This is the roof of a small quadcopter and the deck for its battery, a pack of 56 x 31 mm centred at y = 5.5 that presses down with 5 N at full thrust and is held by a 15 mm strap (mm from the craft's centre, nose toward -y). M2 screws go down at (±12.4, -40) into the camera's side plates, at (±12.4, -25) and (±9.6, 60) into posts; the side plates' shoulders stand at y = -43.1 and may push back with 60 N in a crash, between the side plates the camera, when tilted fully up, rises past the deck as far back as y = -40.4, a battery plug of 10.2 x 5.2 must pass upward near y = -25, and tabs of the side covers, 1.6 x 10, rise at (±8.8, -3). Propellers sweep circles of 38 mm radius about (±55.9, ±42.1) just below; 3,000 a year.

A long flat deck with many openings suits 2 mm carbon laminate, routed in one clamping. Between the posts at y = -25 and 60 the pack's 5 N, taken at its middle, bends it by about 98 N mm. With the strap slots cut out, 18.2 mm of width is left there, so the stress is only about 8 MPa.

The front edge lies at y = -43, 0.1 mm behind the shoulders, so the plate's edge shares a head-on hit with the screws, whose play in their holes is also 0.1 mm. Between the side plates the edge steps back to y = -38.4, clear of the tilted camera. At the nose the plate is 29 mm wide, which leaves 3.4 mm to the propellers but only 1 mm of laminate outside the screw holes. I accept that, since a head-on hit presses the screws backward, into solid laminate. The side plates support the thin strip from below, but they don't stop a screw from tearing out through it in a hard hit from the side.

The plug's slot is 10.8 x 5.6 mm. Each tab slot leaves 0.2 mm of play on both faces of its tab. The middle pair of long slots takes the strap. Further pairs ahead and behind save mass. Screw holes have a 0.3 mm lead-in from above.

CAD program (build123d, mm):

```python
"""Top plate."""

from build123d import *

PLATE_T = 2
SIDES = [1, -1]  # left, right
M2_CLEAR = 2.2
LEAD_IN = 0.3  # chamfer of the plates' holes, on the side that a screw or nut comes from
CAGE_X = 12.4
CAGE_Y = -40
FRONT_POST_Y = -25
REAR_POST_X, REAR_POST_Y = 9.6, 60
BROW_Y = -43
TOP_OUTLINE = [(4.5, -38.4, 4), (9.8, BROW_Y, 0.5), (14.5, BROW_Y, 0.8), (14.5, -22.5, 3), (12.4, -18, 5), (12.4, 17, 5), (13.2, 20, 5), (13.2, 26, 5),
               (11.9, 30, 5), (11.9, 43, 5), (12.7, 47, 5), (12.7, 63, 2.8), (7, 63, 2.4), (5, 59, 2)]
LEAD_SLOT_W, LEAD_SLOT_L, LEAD_SLOT_Y = 10.8, 5.6, -25.5  # passes an XT30 plug
FRONT_SLOT = [(1.7, -16, 0.85), (5, -12, 0.85), (5, -4.5, 0.85), (1.7, -7.5, 0.85)]
MIDDLE_SLOT = [(3.3, -1, 0.85), (6.6, 5, 2), (6.6, 18.5, 2), (3.3, 24, 0.85)]
REAR_SLOT = [(6.5, 25, 0.85), (5.6, 50, 0.85), (2.1, 50, 0.85), (2.1, 37, 3)]
TAB_X, TAB_Y, TAB_T, TAB_L = 8.8, -3, 1.6, 10  # a side cover's tab in the top plate
TAB_PLAY = 0.2


def pair(x, y):
    return [(side * x, y) for side in SIDES]


def mirrored(corners):
    return [(-x, y, r) for x, y, r in reversed(corners)]


def outline(corners):
    """A face through corners (x, y, radius)."""
    with BuildSketch() as sketch:
        with BuildLine():
            FilletPolyline([corner[:2] for corner in corners], radius=[corner[2] for corner in corners], close=True)
        make_face()
    face = sketch.sketch.face()
    return face if face.normal_at().Z > 0 else -face


def downward(places, z):
    """Screws whose heads bear on the level z from above."""
    return [Location((x, y, z)) for x, y in places]


FRONT_POSTS, REAR_POSTS = pair(CAGE_X, FRONT_POST_Y), pair(REAR_POST_X, REAR_POST_Y)
CAGE_HOLES = pair(CAGE_X, CAGE_Y)

with BuildPart() as plate:
    with BuildSketch():
        add(outline(TOP_OUTLINE + mirrored(TOP_OUTLINE)))
        for slot in (FRONT_SLOT, MIDDLE_SLOT, REAR_SLOT):
            add([outline(slot), outline(mirrored(slot))], mode=Mode.SUBTRACT)
        with Locations((0, LEAD_SLOT_Y)):
            RectangleRounded(LEAD_SLOT_W, LEAD_SLOT_L, 1, mode=Mode.SUBTRACT)
        with Locations(pair(TAB_X, TAB_Y)):
            SlotCenterToCenter(TAB_L + TAB_PLAY, TAB_T + 2 * TAB_PLAY, rotation=90, mode=Mode.SUBTRACT)
    extrude(amount=PLATE_T)
    with Locations(downward(CAGE_HOLES + FRONT_POSTS + REAR_POSTS, PLATE_T)):
        CounterSinkHole(M2_CLEAR / 2, M2_CLEAR / 2 + LEAD_IN, counter_sink_angle=90)

result = plate.part
```
